- Carries a lamp holder, with its shade, on top of a lamp's stem and lets the cores through.
- Datum: the top face of the stem's end plug.
- Plug: 12 mm thick, tapped M10 x 1 right through, with a flat top 18 mm square.
- Holder: M10 x 1 entry 8 mm deep, in a boss 13 mm across, standing 10 to 20 mm above the plug.
- Cores: 6.7 mm across in their insulating sleeve, passing right through.
- Load: a 5 N sideways push on the shade, 300 mm above the datum.
- In view, in dry rooms.
- 100 a year.

Two M10 x 1 threads and a wire way make this a turned part. Brass C360 cuts cleanly and is nickel plated for looks.

The 7 mm bore leaves 0.15 mm round the sleeved cores, and both its ends are eased. The lower end is 13 mm long, so it stands 1 mm out of the 12 mm plug and the cores never touch the plug's thread. The upper end is 8 mm long, the depth of the holder's entry.

Between them is a neck 12 mm across and 16 mm high, whose shoulders seat on plug and holder. Behind each thread a relief, 8.6 mm across and 2 mm wide, lets the shoulder close fully.

That relief is the weakest section, with a 0.8 mm wall. The push bends it with 5 x 300/35 mm³ = 43 MPa, which brass stands.

CAD program (CadQuery, mm):

```python
"""Nipple. Threaded M10 x 1 at both ends, its bore eased for the flex.

The origin is in the middle of the neck, 8 mm above the plug's top face; z points up, to the holder.
"""

import cadquery as cq

NECK_D, NECK_H = 12, 16
THREAD_D = 10
RELIEF_D = 8.6
RELIEF_W = 2
NIPPLE_BORE = 7
STUB, LONG_STUB = 8, 13  # the depth of the holder's entry, and the end in the plug
THREAD_LEAD, NIPPLE_EASE = 0.6, 0.2


def turned(*points):
    return cq.Workplane("XZ").polyline(points).close().revolve(360, (0, 0, 0), (0, 1, 0))


bore, thread, relief, neck = NIPPLE_BORE / 2, THREAD_D / 2, RELIEF_D / 2, NECK_H / 2

def end(tip):
    return [(NECK_D / 2, neck), (relief, neck), (relief, neck + RELIEF_W), (thread, neck + RELIEF_W),
            (thread, tip - THREAD_LEAD), (thread - THREAD_LEAD, tip), (bore + NIPPLE_EASE, tip), (bore, tip - NIPPLE_EASE)]

result = turned(*end(neck + STUB), *[(r, -z) for r, z in reversed(end(neck + LONG_STUB))])
```
